- Closes a small connection box on the outer face of a robot's column. Inside are plug inserts, an earth screw and the back of a stop button, so an electrician must be able to take it off from the front.
- Datum: the column's face and the box's centre.
- The box is a folded channel with a back and two sides. It is 190 mm wide and 182 mm high, and open at top, bottom and front.
- Its two front lips face outward 138 mm from the column. They hold M4 threads at 82 mm either side of the centre, 65 mm above and below it.
- Sockets and the button occupy one side wall, which must stay free.
- One plug insert carries the motors' 400 V. Box and cover are painted steel. The earth screw earths the box; the cover must be earthed too.
- An air valve starts 100 mm above the centre.
- Dry hall, light dust; no load but handling.
- 40 a year.

Three sides of the box are still open: top, bottom and front. One U-shaped sheet closes all three and leaves the side with the sockets alone, so no plug has to be pulled to look inside.

It is laser-cut from 2 mm DC01 and folded twice, with 2 mm inside radii. The U is 190 mm wide, like the box, and 190 mm high outside. That leaves 186 mm inside, 2 mm of play above and below the 182 mm box, so the cover slides on although both parts are folded. It also stays 5 mm below the air valve.

The flanges are 140 mm deep: they reach the column's face just as the front panel lands on the lips at 138 mm. Four 4.5 mm holes match the M4 threads. All are in the front panel, where a key reaches them straight on.

Painted all over, the cover would have no sure earth: paint would lie between it and the lips, and under the screw heads. A loose 400 V wire could then make it live. So before painting, a circle of 12 mm is masked round each of the four screw holes on the cover's front. Each screw gets a toothed washer under its head and no threadlocker, so that it joins the cover's bare steel to the nut pressed into the lip, and so to the earthed box. One such screw would carry the earth, but the cover also fits upside down, and its bare place could then land under a plain screw.

The box's designer is asked to have the four nuts pressed in before the box is painted, and their M4 threads plugged against the paint.

CAD program (build123d, mm):

```python
"""Column box cover."""

from dataclasses import dataclass
from build123d import *

Y = Vector(0, 1, 0)
Z = Vector(0, 0, 1)
BOTH = (-1, 1)
ON_BASE = (Align.CENTER, Align.CENTER, Align.MIN)
G_EIGHTH, G_QUARTER = 9.728, 13.157  # pipe threads, ISO 228
GLAND = 20  # M20 x 1.5, EN 60423
PITCH = {3: 0.5, 4: 0.7, 5: 0.8, 6: 1, 8: 1.25, 10: 1.5, 12: 1.75, 16: 2, GLAND: 1.5, G_EIGHTH: 0.907, G_QUARTER: 1.337}  # ISO 261
TAP_DRILL = {3: 2.5, 4: 3.3, 5: 4.2, 6: 5, 8: 6.8, 10: 8.5, 12: 10.2, 16: 14, GLAND: 18.5, G_EIGHTH: 8.8}
CLEARANCE = {3: 3.4, 4: 4.5, 5: 5.5, 6: 6.6, 8: 9, 10: 11, 12: 13.5, 16: 18}  # ISO 273, medium, but for M16, which has 17.5 there


@dataclass
class Holes:
    """Like holes that enter at the points `at` and run `along` for `depth`."""
    d: float
    at: list
    along: Vector
    depth: float
    kind: str = "drilled"  # or tapped, reamed
    blind: bool = False
    sink: float = 0  # diameter of the counterbore
    sunk: float = 0  # and its depth

    @property
    def drilled_depth(self):
        return self.depth + (3 * PITCH[self.d] if self.blind and self.kind == "tapped" else 0)

    def seats(self, *places):
        """Where the screw heads bear, on each placed copy of the piece."""
        return [place * Plane(Vector(p) + self.along * self.sunk, z_dir=-self.along).location for place in places for p in self.at]

    def threads(self):
        return [{"male": False, "d": self.d, "pitch": PITCH[self.d], "from": list(p), "to": list(Vector(p) + self.along * self.depth)} for p in self.at]


def clearance(m, at, along, depth):
    return Holes(CLEARANCE[m], at, along, depth)


def drill(*patterns):
    """Cuts hole patterns into the part that is being built."""
    for holes in patterns:
        with Locations(*[Plane(p, z_dir=holes.along) for p in holes.at]):
            Cylinder(holes.d / 2, holes.depth, align=ON_BASE, mode=Mode.SUBTRACT)
            if holes.sink:
                Cylinder(holes.sink / 2, holes.sunk, align=ON_BASE, mode=Mode.SUBTRACT)
            if holes.drilled_depth > holes.depth:
                Cylinder(TAP_DRILL[holes.d] / 2, holes.drilled_depth, align=ON_BASE, mode=Mode.SUBTRACT)


def inset(corners, by):
    """The open outline that runs `by` to the left of the given one."""
    points = [Vector(p) for p in corners]
    lefts = [Z.cross((b - a).normalized()) for a, b in zip(points, points[1:])]
    moved = [p + (m + n) * (by / (1 + m.dot(n))) for p, m, n in zip(points, lefts[:1] + lefts, lefts + lefts[-1:])]
    return [(p.X, p.Y) for p in moved]


def nearest(sketch, point):
    return sketch.vertices().sort_by_distance(Vector(point))[0]


@dataclass
class Fold:
    """A bent strip: its outside runs through `corners` on `plane` and turns left at each; it is `width` wide about that plane."""
    plane: Plane
    corners: list
    thickness: float
    radii: list  # inside, one for each bend
    width: float

    def section(self):
        inside = inset(self.corners, self.thickness)
        with BuildSketch(self.plane) as section:
            Polygon(*self.corners, *inside[::-1], align=None)
            for outer, inner, radius in zip(self.corners[1:], inside[1:], self.radii):
                fillet(nearest(section, inner), radius)
                fillet(nearest(section, outer), radius + self.thickness)
        return section.sketch


BOX_W = 190
BOX_D = 140
BOX_H = 190
BOX_T = 2
BOX_LIP = 20
BOX_COVER_SCREWS = 130
BOX_COVER_FOLD = Fold(Plane.YZ, [(0, -BOX_H / 2), (BOX_D, -BOX_H / 2), (BOX_D, BOX_H / 2), (0, BOX_H / 2)], BOX_T, [BOX_T] * 2, BOX_W)
BOX_LIP_PLACES = [(u * (BOX_W / 2 - BOX_LIP + 7), v * BOX_COVER_SCREWS / 2) for u in BOTH for v in BOTH]
BOX_COVER_HOLES = clearance(4, [(u, BOX_D, v) for u, v in BOX_LIP_PLACES], -Y, BOX_T)  # the front is kept free of paint for 12 across round each, to earth the cover

with BuildPart() as cover:
    extrude(BOX_COVER_FOLD.section(), BOX_COVER_FOLD.width / 2, both=True)
    drill(BOX_COVER_HOLES)

result = cover.part
```
